Design the outer ring of a small outrunner motor. It holds the magnets and closes their magnetic circuit.
- Heights run up from the ring's lower edge.
- Magnets: twelve arcs of 21°, 0.73 mm thick and 4.2 mm tall, from height 0.5 to 4.7; outer radius 4.88 mm, remanence about 1.4 T. They must be evenly spaced, with 0.02 mm of adhesive behind them.
- Stator: 8 mm across, which leaves an air gap of 0.15 mm.
- Cap: its skirt, 10.43 mm across, comes down from 6.2 to 4.7 mm and must sit tight. Its rim, 11.2 mm across, rests on the ring at 6.2 mm.
- Speed: up to 91,200 rpm.
- Surroundings: open to room air and damp hands.
- 8,000 a year.

The magnets' flux has to return through this ring, so it must be steel; a free-cutting grade suits 8,000 turned pieces a year, and nickel plating keeps off rust.

The wall behind the magnets is 0.7 mm. The gap field is about 1.4 × 0.73 / 0.88 = 1.2 T, and half a pole, 0.76 mm wide, returns each way: 1.2 × 0.76 / 0.7 = 1.3 T, which this steel carries without saturating.

Twelve broached grooves, 0.15 mm deep and 22° wide, space the magnets without a jig. Speed throws the magnets outward into the grooves, so the bond needn't hold them against that pull. At 91,200 rpm the ring's own mass gives about 20 MPa of hoop stress and the magnets add about 10.

Above the grooves a seat of 10.4 mm, 1.8 mm deep, takes the cap's skirt with 0.03 mm of interference. Bore, seat and outside are turned in one chucking, so that the magnets run true to the cap.

The part in OpenSCAD (millimetres):

```openscad
// Rotor ring.

$fn = 96;

BELL_D = 11.2;
BELL_BOTTOM = 5.7;
// grooves take the magnets, and the seat takes the cap
RING_BORE = 9.5;
GROOVE_D = 9.8;
RING_SEAT_D = 10.4;
RING_SEAT_H = 1.8;
RING_TOP = 11.9;
RING_LEAD = 0.15;
POLES = 12;
MAGNET_T = 0.73;
MAGNET_ARC = 21;
GROOVE_ARC = 22;

height = RING_TOP - BELL_BOTTOM;
seat = RING_SEAT_D / 2;
eps = 0.01;

// a shallow groove places each magnet
module groove() {
    rotate([0, 0, (MAGNET_ARC - GROOVE_ARC) / 2])
        rotate_extrude(angle = GROOVE_ARC)
            translate([GROOVE_D / 2 - MAGNET_T, -eps])
                square([MAGNET_T, height - RING_SEAT_H + 2 * eps]);
}

module ring() {
    difference() {
        rotate_extrude()
            polygon([
                [RING_BORE / 2, 0],
                [BELL_D / 2, 0],
                [BELL_D / 2, height],
                [seat + RING_LEAD, height],
                [seat, height - RING_LEAD],
                [seat, height - RING_SEAT_H],
                [RING_BORE / 2, height - RING_SEAT_H]
            ]);
        for (i = [0 : POLES - 1])
            rotate([0, 0, i * 360 / POLES])
                groove();
    }
}

ring();
```
